- Four of these carry a drone's spray tank on its load cells, and keep it from sliding sideways; 4,800 a year.
- Datum: axis of the cell's button. Inboard is +y.
- Below: a 20 mm round button that stands 5 mm out of its cell.
- Above: the tank's shoulder, HDPE 3.5 mm thick. At the rear pair, the tighter one, it is flat only from y +4 to +17. Outboard it curves up with a 14 mm radius to the tank's side at y -10; inboard the tank's lower part drops away downwards at y +20, with a small fillet.
- Load: 90 N at rest, 180 N in a sharp climb.
- The tank's wall may not be pierced. The tank is lifted out by hand and must find its buttons again.
- Chemicals, washing.

With no holes allowed, welding is the sure way to fix anything to polyethylene, and only the same plastic welds to it. So the shoe is HDPE, injection moulded.

The awkward point is that the button sits partly under the tank's rounded edge, not under its flat. A 44 x 31 mm plate, 4 mm thick, lies on the flat part and ends at y +16, clear of the fillet. Under the curve five ribs rise 4.5 mm, hollowed to the same 14 mm radius, so the edge beds on them and the plate does not tip.

Below hangs a ring, 23 mm inside and 4 mm deep. It leaves 1.5 mm all round the button, and its mouth flares to guide it on. Four shoes must drop on together, on a hot day too. Opposite shoes stand 390 mm apart, and polyethylene grows some 0.13 mm per metre and kelvin more than the aluminium frame: 1.3 mm at 25 K above the jig's temperature, of the 3 mm that two rings leave. That leaves 0.9 mm a shoe for the errors of jig and cells; a ring 21.5 mm inside would leave only 0.1 mm. The ring's wall is 3 mm at the plate and 1.3 mm at the mouth. The ring stops 1 mm above the cell's body, so all the weight goes through the button: 180 N on 314 mm² is 0.6 MPa.

The part in CadQuery (millimetres):

```python
"""Tank shoe. Welded under a shoulder in a jig: its cup stands over a cell's button, and its ribs bed the tank's rounded edge. Outboard is -y"""

import cadquery as cq

DRAFT = 1
TANK_R = 14
TANK_HALF = 178
SUMP_HALF = 148
SHOULDER_BLEND = 3
CUP_D = 23  # 1.5 mm round the button: a warm tank outgrows its frame
CUP_H = 4
SHOE_T = 4
SHOE_L = 44
SHOE_IN = 20
CELL_Y = SUMP_HALF + SHOE_IN

inner, edge = SHOE_IN - SHOULDER_BLEND - 1, TANK_R + CELL_Y - TANK_HALF

plate = (
    cq.Workplane("XY", origin=(0, (inner - 15) / 2, 0))
    .placeSketch(cq.Sketch().rect(SHOE_L, inner + 15).vertices().fillet(5))
    .extrude(SHOE_T, taper=DRAFT)
)

cup = (
    cq.Workplane("XZ")
    .polyline(
        [
            (CUP_D / 2, 0),
            (CUP_D / 2 + 0.05, 1.5 - CUP_H),
            (CUP_D / 2 + 1.5, -CUP_H),
            (14.3, -CUP_H),
            (14.5, 0),
        ]
    )
    .close()
    .revolve(360, (0, 0, 0), (0, 1, 0))
)

tank_edge = (
    cq.Workplane("YZ")
    .center(edge, SHOE_T + TANK_R)
    .circle(TANK_R)
    .extrude(SHOE_L, both=True)
)

ribs = (
    cq.Workplane("XY", origin=(0, (edge - 3 - 7) / 2, SHOE_T))
    .rarray(8, 1, 5, 1)
    .rect(2 * 1.6, edge - 3 + 7)
    .extrude(4.5, taper=DRAFT)
    .cut(tank_edge)
)

result = plate.union(cup).union(ribs)
```
